A mobile robot's base has an opening at the back that must be closed and must carry two charging bars. Heights are above the floor. The opening is 216 mm wide, runs from the shell's lower edge at 35 mm up to 192 mm, and has 10 mm corners at the top. The shell round it is white, 2.5 mm thick and flat, and leans forward by 3 degrees; the closing part should lie flush. Steel supports with M3 threads stand behind it, 85 mm to each side of the middle, at heights of 43 and 176 mm; the upper two touch its inner face, and a 2 mm plastic skirt lies in front of the lower two. The bars, 94 mm long, are centred at 70 and 118 mm. Each has two M4 threads 60 mm apart and a wire at its middle. They carry 29 V, and a dock presses on each with 5 N. Fifty are needed a year.

The opening lies in a flat part of the shell, so a flat sheet closes it. ABS matches the shell and insulates the two live bars from each other and from the steel behind. At 50 a year it is laser cut, with no tool, and then countersunk.

The sheet is 2.5 mm thick like the shell, so the faces are flush. A gap of 0.8 mm at the sides and 1.1 mm at the top takes up the shell's forming tolerance. Four countersunk M3 screws hold it at the corners.

Six holes of 4.5 mm, in two rows of three, take the bars' M4 screws and their wires. The bars stiffen the sheet between their screws, which leaves 55 mm to the supports on each side. With 10 N in all, each side bends by 5 × 55³ / (3 × 2200 × 203) = 0.6 mm, which the dock's spring fingers can follow.

The part in FreeCAD (millimetres):

```python
"""Rear hatch."""

import math
import FreeCAD as App
import Part
from FreeCAD import Vector

SHELL_BOTTOM = 35
SHELL_T, SHELL_DRAFT = 2.5, 3
SHELL_REAR = -252
X = Vector(1, 0, 0)
Y = Vector(0, 1, 0)
SIDES = (-1, 1)

SHELL_LEAN = math.tan(math.radians(SHELL_DRAFT))
SHELL_SCREW_Z, REAR_SCREW_Y, REAR_SCREW_Z = 43, 85, 176
CONTACTS_Z = (70, 118)
CONTACT_PITCH = 60
HATCH_HALF_W, HATCH_TOP, HATCH_R, HATCH_GAP = 108, 192, 10, 0.8


def shell_inset(z):
    return (z - SHELL_BOTTOM) * SHELL_LEAN


def shell_screws():
    """Where each screw's head lies in the shell's face, and the way it points."""
    return [(Vector(SHELL_REAR + shell_inset(z), s * REAR_SCREW_Y, z), X) for z in (SHELL_SCREW_Z, REAR_SCREW_Z) for s in SIDES]


def contact_plane(z, offset=0):
    normal = Vector(-1, 0, SHELL_LEAN).normalize()
    origin = Vector(SHELL_REAR + shell_inset(z), 0, z) + normal * offset
    return App.Placement(origin, App.Rotation(Y, normal.cross(Y), normal, "ZXY"))


def sunk_in_shell(screws):
    r, sink, depth = 3.4 / 2, 7.92 / 2, 4.5
    tools = []
    for at, way in screws:
        mouth = at - way * 0.6
        head = Part.makeCone(sink, r, sink - r, mouth, way)
        shank = Part.makeCylinder(r, depth - (sink - r), mouth + way * (sink - r), way)
        tools.append(head.fuse(shank))
    return tools


HATCH_HOLES, HATCH_PLANE = sunk_in_shell(shell_screws()), contact_plane(0, -SHELL_T)
HATCH_CUTS = [(x * CONTACT_PITCH / 2, -z / math.cos(math.radians(SHELL_DRAFT)), 4.5) for z in CONTACTS_Z for x in (-1, 0, 1)]


def hatch_blank():
    half, top = HATCH_HALF_W - HATCH_GAP, HATCH_GAP - HATCH_TOP
    blank = Part.makeBox(2 * half, -SHELL_BOTTOM - top, SHELL_T, Vector(-half, top, 0))
    corners = [
        e for e in blank.Edges
        if abs(e.CenterOfMass.z - SHELL_T / 2) < 1e-6 and abs(e.CenterOfMass.y - top) < 1e-6
    ]
    return blank.makeFillet(HATCH_R, corners)


def make_rear_hatch():
    cuts = [Part.makeCylinder(d / 2, SHELL_T + 2, Vector(u, v, -1)) for u, v, d in HATCH_CUTS]
    hatch = hatch_blank().cut(cuts)
    hatch = hatch.transformed(HATCH_PLANE.toMatrix())
    return hatch.cut(HATCH_HOLES)


result = make_rear_hatch()
Part.show(result)
```
